On the front face of a twelve-tooth stator core, which is the datum, the copper turns must be carried from slot to slot without touching iron. The core's bore is 74 mm, its teeth are 13 mm wide, and the slots run from 39.5 to 54 mm along each tooth, with 3 mm mouths; each slot has a 0.25 mm film liner that stands 4 mm out of the face and must not slip, and a 2 mm hole at 54 mm on the first tooth gives the angle. Each tooth takes 70 turns of 0.67 mm wire, wound under tension between 41.25 and 53 mm and piled up to 6.1 mm high, at 400 V and up to 130 °C; a 72 mm rotor turns inside the core, the earthed bearing hub and its retainer, 72 mm across, stand in the middle from 2 mm above the face, other earthed metal begins at 58 mm radius and 15 mm above the face, and 30,000 a year are needed.

Wire tension, heat and 400 V ask for a stiff, flame-retardant plastic. PBT-GF30 V0 is moulded in one ring, with 0.6° of draft on its cheeks and rim.

The base is 4.2 mm high and surrounds the film ends. Above it each tooth has a bed 13.5 mm wide, the tooth plus two films, which overhangs the film edges and traps them. The bed lies 5.7 mm above the iron, with 1.4 mm radii where the wire bends.

Cheeks 2.5 mm thick hold the coil in: a separate one on each tooth inside, and one continuous twelve-sided rim outside. The pile reaches 5.7 + 6.1 = 11.8 mm, so they stand 12.5 mm high. The beds are hollow underneath, with 1.8 mm walls, to avoid thick plastic. A peg 2 mm long clocks the ring. Its bore is 74.8 mm, just outside the core's.

The model, in CadQuery:

```python
"""Front insulator."""

import math
import cadquery as cq

DRAFT_OUT = 1.5
STATOR_BORE = 74
TEETH, TOOTH_W, SLOT_MOUTH, PUNCH_R = 12, 13, 3, 0.3
SHOE_AT, YOKE_AT = 39.5, 54         # along the tooth, from the axis
TOOTH_PITCH = 360 / TEETH
COIL_FROM, COIL_TO, COIL_BEND_R = 41.25, 53, 1.4
LINER_T = 0.25
BED_W = TOOTH_W + 2 * LINER_T                               # where the wire lies
INSULATOR_BASE, INSULATOR_BED, INSULATOR_H = 4.2, 5.7, 12.5  # heights above the core
INSULATOR_BORE, CHEEK_T, INSULATOR_CORNER_R, INSULATOR_WALL = 74.8, 2.5, 12, 1.8
INSULATOR_PLAY, MOULD_DRAFT = 0.05, 0.6
CORE_PEG_D = 1.8
CORE_PEG_L = 2


def tan(angle):
    return math.tan(math.radians(angle))


def turned(point, angle):
    """A point turned about the axis."""
    c, s = math.cos(math.radians(angle)), math.sin(math.radians(angle))
    return (point[0] * c - point[1] * s, point[0] * s + point[1] * c)


def outline(corners, z):
    """A polygon at that height; a third number rounds that corner."""
    wire = cq.Wire.makePolygon([cq.Vector(x, y, z) for x, y, *_ in corners], close=True)
    for x, y, *radius in corners:
        if radius:
            spot = cq.Vector(x, y, z)
            vertex = min(wire.Vertices(), key=lambda v: (v.Center() - spot).Length)
            wire = wire.fillet2D(radius[0], [vertex])
    return wire


def drafted(sketch, start, end):
    """A prism from z = start that narrows toward z = end."""
    prism = cq.Workplane("XY").placeSketch(sketch).extrude(abs(end - start), taper=MOULD_DRAFT)
    if end < start:
        prism = prism.mirror("XY")
    return prism.translate((0, 0, start))


SLOT_MIDDLE = TOOTH_PITCH / 2


def slot_edge(along, gap):
    """How far from a tooth's middle a point lies that leaves that gap to its image across the slot."""
    return along * tan(SLOT_MIDDLE) - gap / 2 / math.cos(math.radians(SLOT_MIDDLE))


def across_slot(corners):
    """Corners beside the first tooth, and then their images beside the second, backward."""
    return [*corners, *((*turned((x, -y), TOOTH_PITCH), *r) for x, y, *r in corners[::-1])]


def slot_corners(grown, relief=0):
    """The slot that follows the first tooth, from its mouth round to its mouth; draft relief widens it all round."""
    mouth, gap = STATOR_BORE / 2 - 4, SLOT_MOUTH + 2 * relief
    shoe = SHOE_AT - grown - relief
    flank = TOOTH_W / 2 - grown - relief
    yoke = YOKE_AT + grown + relief
    side = across_slot([
        (mouth, slot_edge(mouth, gap)),
        (shoe, slot_edge(shoe, gap), PUNCH_R - relief),
        (shoe, flank, PUNCH_R + relief),
        (yoke, flank, PUNCH_R + relief),
    ])
    return [*side[:4], (yoke, slot_edge(yoke, 0)), *side[4:]]


CORE_HOLE = (YOKE_AT, 0)


def ring_of_teeth(along, corner=0):
    """The twelve-sided outline that crosses each tooth so far from the axis."""
    sketch = cq.Sketch().regularPolygon(along / math.cos(math.radians(SLOT_MIDDLE)), TEETH, SLOT_MIDDLE)
    if corner:
        sketch = sketch.vertices().fillet(corner).reset()
    return sketch


def post(centre, length, width, start, end):
    return (
        cq.Workplane("XY", origin=(*centre, start))
        .rect(length, width)
        .extrude(end - start, taper=MOULD_DRAFT)
    )


def around(shape):
    """A copy of the shape for every tooth."""
    return cq.Workplane("XY").newObject(
        [shape.rotate((0, 0, 0), (0, 0, 1), i * TOOTH_PITCH) for i in range(TEETH)]
    )


def end_insulator():
    """Lies on one face of the core, z = 0: it sheathes the liners' ends and traps them, and carries the end turns between two cheeks."""
    cheek, rim = COIL_FROM - CHEEK_T, ring_of_teeth(COIL_TO + CHEEK_T, INSULATOR_CORNER_R)

    # base, with its bore and slots widening toward the core
    relief = INSULATOR_BASE * tan(MOULD_DRAFT)
    bore = cq.Solid.makeCone(INSULATOR_BORE / 2 + relief, INSULATOR_BORE / 2, INSULATOR_BASE)
    slot = cq.Solid.makeLoft(
        [
            outline(slot_corners(INSULATOR_PLAY, relief), 0),
            outline(slot_corners(INSULATOR_PLAY), INSULATOR_BASE),
        ],
        True,
    )
    base = drafted(rim, INSULATOR_BASE, 0).cut(cq.Workplane(obj=bore)).cut(around(slot))

    # outer cheek
    opening = ring_of_teeth(COIL_TO + (INSULATOR_H - INSULATOR_BASE) * tan(MOULD_DRAFT))
    wall = drafted(rim, INSULATOR_BASE, INSULATOR_H).cut(drafted(opening, INSULATOR_H, INSULATOR_BASE))

    # bed and inner cheek of one tooth
    crown = (
        cq.Workplane("XY", origin=(cheek + 0.5, 0, INSULATOR_BASE))
        .box(COIL_TO - cheek, BED_W, INSULATOR_BED - INSULATOR_BASE, centered=(False, True, False))
        .edges("|X and >Z")
        .fillet(COIL_BEND_R)
        .union(post((cheek + CHEEK_T / 2, 0), CHEEK_T, TOOTH_W, INSULATOR_BASE, INSULATOR_H))
    )
    hollow = post(((SHOE_AT + COIL_TO) / 2, 0), COIL_TO - SHOE_AT - 1, TOOTH_W - 2 * INSULATOR_WALL, 0, INSULATOR_BED - INSULATOR_WALL)

    tip = (CORE_PEG_D - 0.1) / 2
    peg = cq.Solid.makeCone(
        tip + CORE_PEG_L * tan(DRAFT_OUT), tip, CORE_PEG_L,
        pnt=cq.Vector(*CORE_HOLE, 0), dir=cq.Vector(0, 0, -1),
    )
    return (
        base.union(wall)
        .union(around(crown.val()))
        .cut(around(hollow.val()))
        .union(cq.Workplane(obj=peg))
    )


result = end_insulator()
```
